Twenty-four of these a year drive a rope hoist by friction: an 8.3 mm wire rope, greased and worn down to 7.7 mm at discard, wraps 240° at 160 mm pitch diameter in the plane z 29, pulls 2.8 kN and is pinched with 1.8 kN. Along the axis from the hoist's mounting face, the part turns at 16 rpm on two 6205 bearings, z 18 to 33 and 77 to 92, on a fixed 25 mm pin; a gear with a 64 mm bore seats at z 72, reaches z 92, and brings 226 N m through eight M8 screws on 82 mm. A 100 × 120 × 12 lip seal runs on it from z 57.5 to 69.5, and the housing leaves a radius of 87 mm round the rope and a floor at z 16. Where the rope leaves, a fixed finger, z 27 to 31, reaches into the groove to a radius of 72 mm and lifts out the tip of a rope being fed in.

Friction has to carry the load on a greased rope, so I give the groove a 24° vee. It wedges the rope and multiplies the grip by 1 / sin 12° = 4.8. The root is at 142 mm diameter, 4.9 mm under a new rope. At 7.7 mm the rope sinks 1.4 mm and still rides on the flanks.

All features but the threads are round about one axis, so the part is turned from quenched and tempered 42CrMo4. The groove is induction hardened against the wires, and the bearing seats, gear pilot and 100 mm seal track are ground afterwards. The inner corners at the bearing seats, pilot and seal track are eased, so they don't crack in the quench. The two at the groove's root lie right where the groove is hardened, and could crack there if they were sharp, so they get a radius of 1 mm. It ends 0.8 mm above the root, under the finger at 1 mm and a worn rope at 3.7 mm.

The rim is 172 mm across, 1 mm inside the housing wall, so a slack rope can't climb out.

The gear sits on a 64 mm pilot. Each screw has to pass 226 / (0.041 × 8) = 690 N, which clamping friction does easily. The M8 threads are 17 mm deep.

CAD program (CadQuery, mm):

```python
"""Sheave."""

import math
import cadquery as cq

PITCH = {3: 0.5, 4: 0.7, 5: 0.8, 6: 1, 8: 1.25, 12: 1.75, 16: 1.5, 20: 1.5, 22: 1.5, 24: 1.5, 25: 1.5}
LEAD_IN = 0.5
SEAT = 0.012
SLIP = 0.02
BEARINGS = {608: (8, 22, 7, 12.5), 6004: (20, 42, 12, 27), 6007: (35, 62, 14, 44), 6204: (20, 47, 14, 28.6), 6205: (25, 52, 15, 33.6), 6901: (12, 24, 6, 15.8)}  # bore, outside, width, inner ring
ROPE = 8.3
ROPE_R = 80
ROPE_Z = 29
SHEAVE_D, SHEAVE_LOW, SHEAVE_RIM, SHEAVE_NECK, SHEAVE_BORE = 172, 18, 40, 100, 46
GROOVE_ANGLE, GROOVE_ROOT, GROOVE_ROOT_R = 24, 142, 1  # the radius keeps the root's corners from cracking in the quench
SEAL_NOSE = 2
PILOT_ROOT, SEAT_ROOT = 1, 0.5  # corners eased for the quench
GEAR_LOW = 72
GEAR_HIGH = 92
GEAR_BORE = 64
GEAR_BOLTS = 82
GEAR_BOLT_COUNT = 8
GEAR_THREAD = 17


def tapped(d, depth, pitch=None):
    """A blind thread down from z = 0; its core hole goes three pitches deeper."""
    pitch = pitch or PITCH[d]
    core, core_depth = d - pitch, depth + 3 * pitch
    return turned([(0, 0), (d, 0), (d, -depth), (core, -depth), (core, -core_depth), (0, -core_depth - 0.3 * core)])


def broken(profile, size=LEAD_IN):
    """A turned profile (diameter, z), run anticlockwise round the metal, with its square outer corners chamfered."""
    points, out = [cq.Vector(d / 2, z) for d, z in profile], []
    for a, b, c in zip(points[-1:] + points, points, points[1:] + points[:1]):
        u, v = (b - a).normalized(), (c - b).normalized()
        out += [b - u * size, b + v * size] if u.cross(v).z > 0.999 and b.x > 0 else [b]
    return [(round(2 * p.x, 3), round(p.y, 3)) for p in out]


def turned(profile):
    return cq.Workplane("XZ").polyline([(d / 2, z) for d, z in profile]).close().revolve(360, (0, 0, 0), (0, 1, 0))


def groove_half(d):
    """Half the width of the vee at that diameter; the rope touches both flanks."""
    flank = math.radians(GROOVE_ANGLE / 2)
    return round((d / 2 - ROPE_R + ROPE / 2 / math.sin(flank)) * math.tan(flank), 2)


def sheave_profile(stock=0.0):
    """Stock is what stays on the seats for grinding."""
    seat, wide, pilot = BEARINGS[6205][1] - SEAT - 2 * stock, BEARINGS[6205][2], GEAR_BORE - SLIP + 2 * stock
    neck = SHEAVE_NECK + 2 * stock
    return broken([(seat, SHEAVE_LOW), (SHEAVE_D, SHEAVE_LOW),
                   (SHEAVE_D, ROPE_Z - groove_half(SHEAVE_D)), (GROOVE_ROOT, ROPE_Z - groove_half(GROOVE_ROOT)),
                   (GROOVE_ROOT, ROPE_Z + groove_half(GROOVE_ROOT)), (SHEAVE_D, ROPE_Z + groove_half(SHEAVE_D)),
                   (SHEAVE_D, SHEAVE_RIM), (neck + 4, SHEAVE_RIM), (neck, SHEAVE_RIM + 2), (neck, GEAR_LOW - SEAL_NOSE), (neck - SEAL_NOSE, GEAR_LOW),
                   (pilot + 2 * PILOT_ROOT, GEAR_LOW), (pilot, GEAR_LOW + PILOT_ROOT), (pilot, GEAR_HIGH), (seat, GEAR_HIGH),
                   (seat, GEAR_HIGH - wide + SEAT_ROOT), (seat - 2 * SEAT_ROOT, GEAR_HIGH - wide), (SHEAVE_BORE, GEAR_HIGH - wide),
                   (SHEAVE_BORE, SHEAVE_LOW + wide), (seat - 2 * SEAT_ROOT, SHEAVE_LOW + wide), (seat, SHEAVE_LOW + wide - SEAT_ROOT)])


sheave = (
    turned(sheave_profile())
    .edges("%CIRCLE")
    .filter(lambda e: abs(2 * e.radius() - GROOVE_ROOT) < 0.01)
    .fillet(GROOVE_ROOT_R)
)

thread = tapped(8, GEAR_THREAD).val()
threads = (
    cq.Workplane("XY", origin=(0, 0, GEAR_LOW))
    .polarArray(GEAR_BOLTS / 2, 0, 360, GEAR_BOLT_COUNT)
    .eachpoint(lambda place: thread.moved(place), useLocalCoordinates=True)
)

result = sheave.cut(threads)
```
